Two driving wheels and two mop pads of a floor robot share one gearbox design. This is its last gear, fast on the output shaft.

Heights are from the gearbox's outer floor, along the output axis.
- Driven by an acetal pinion: 9 teeth, module 0.8, 20°, profile shift +0.42, tip radius 4.6 mm, 17.4 mm from the output axis. Its teeth reach from 9.4 to 15.7 mm. Reduction about 3.8 to 1.
- Steel shaft, 4.96 mm in diameter, knurled under the gear.
- Below: another gear's face at 9.4 mm. Above, at 16.0 mm: the lid and a bearing. On the pads it is a ball bearing, whose turning ring is 6.4 mm across; on the wheels it is a bronze bush, 8 mm across.
- Screw posts leave a free radius of 14.5 mm.
- Torque 0.3 N m in steady running, 0.8 N m in short peaks; up to 180 rpm; greased.
- 160,000 a year.

Nylon PA6 runs well against the acetal pinion, and at 160,000 a year the gear is moulded ready to fit.

A reduction of 3.8 from 9 teeth gives 34. Unshifted, the pair would stand 17.2 mm apart, so a shift of −0.16 goes with the pinion's +0.42 to reach 17.4 mm. The tips then lie at 14.3 mm, inside the posts.

At 0.8 N m the tooth force is 0.8 / 0.0136 = 59 N. Over a 5.8 mm face, with a form factor of 0.37, the root sees 59 / (5.8 × 0.8 × 0.37) = 34 MPa. Moist nylon stands that for short peaks, and steady running gives 13 MPa.

A solid disc would sink and warp, so both faces are hollowed to a 2 mm web between hub and rim. The bore is 4.88 mm, a press fit on the knurl. A collar 6.2 mm across and 0.25 mm high faces only the ball bearing's turning ring, or the bush, so the gear can't rub on the lid.

The model, in CadQuery:

```python
"""Output gear. Its lower face is at z = 0, which stands 9.8 mm above the gearbox's outer floor; the collar points up, to the lid."""

import math
import cadquery as cq

THIN = 2
TIGHT = 0.08
BACKLASH = 0.1
LAST_MODULE = 0.8
LAST_TEETH = (9, 34)
LAST_SHIFTS = (0.42, -0.16)
LAST_FACE = 5.8
SHAFT_D = 5
JOURNAL_D = SHAFT_D - 0.04


def sin(degrees):
    return math.sin(math.radians(degrees))


def cos(degrees):
    return math.cos(math.radians(degrees))


def tan(degrees):
    return math.tan(math.radians(degrees))


def polar(radius, degrees):
    return radius * cos(degrees), radius * sin(degrees)


def gear(teeth, shift, module):
    """Involute teeth at 20 degrees, the first on +x."""
    pitch = module * teeth / 2
    base, tip, root = pitch * cos(20), pitch + module * (1 + shift), pitch - module * (1.25 - shift)
    involute = lambda r: math.sqrt((r / base) ** 2 - 1) - math.acos(base / r)
    half = lambda r: math.degrees((module * (math.pi / 2 + 2 * shift * tan(20)) - BACKLASH / 2) / (2 * pitch) + involute(pitch) - involute(max(r, base)))
    middle = (base + tip) / 2
    step = 360 / teeth
    sketch = cq.Workplane("XY").moveTo(*polar(root, -half(base)))
    for k in range(teeth):
        a = k * step
        if k:
            sketch = sketch.lineTo(*polar(root, a - half(base)))
        sketch = (
            sketch.lineTo(*polar(base, a - half(base)))
            .threePointArc(polar(middle, a - half(middle)), polar(tip, a - half(tip)))
            .lineTo(*polar(tip, a + half(tip)))
            .threePointArc(polar(middle, a + half(middle)), polar(base, a + half(base)))
            .lineTo(*polar(root, a + half(base)))
        )
    return sketch.close()


def turned(*profile):
    """A profile (r, z) revolved about the z axis."""
    return cq.Workplane("XZ").polyline(profile).close().revolve(360, (0, 0, 0), (0, 1, 0))


def seat(d, z0, z1, lead=0.3):
    """A straight bore from its mouth at z0, with a lead-in."""
    r = d / 2
    return turned((0, z0), (r + lead, z0), (r, z0 + lead), (r, z1), (0, z1))


def gear_wheel(teeth, width, hub_d, rim_r):
    """The teeth on a rim, with a web in the middle."""
    depth = (width - THIN) / 2
    wheel = teeth.extrude(width)
    for face, floor in ((0, depth), (width, width - depth)):
        wheel = wheel.cut(turned((hub_d / 2, face), (rim_r, face), (rim_r - 0.3, floor), (hub_d / 2 + 0.3, floor)))
    return wheel


collar = cq.Workplane("XY").workplane(offset=LAST_FACE).circle(6.2 / 2).extrude(0.25)

result = (
    gear_wheel(gear(LAST_TEETH[1], LAST_SHIFTS[1], LAST_MODULE), LAST_FACE, 10, 10.3)
    .union(collar)
    .cut(seat(JOURNAL_D - TIGHT, 0, LAST_FACE + 0.25))
)
```
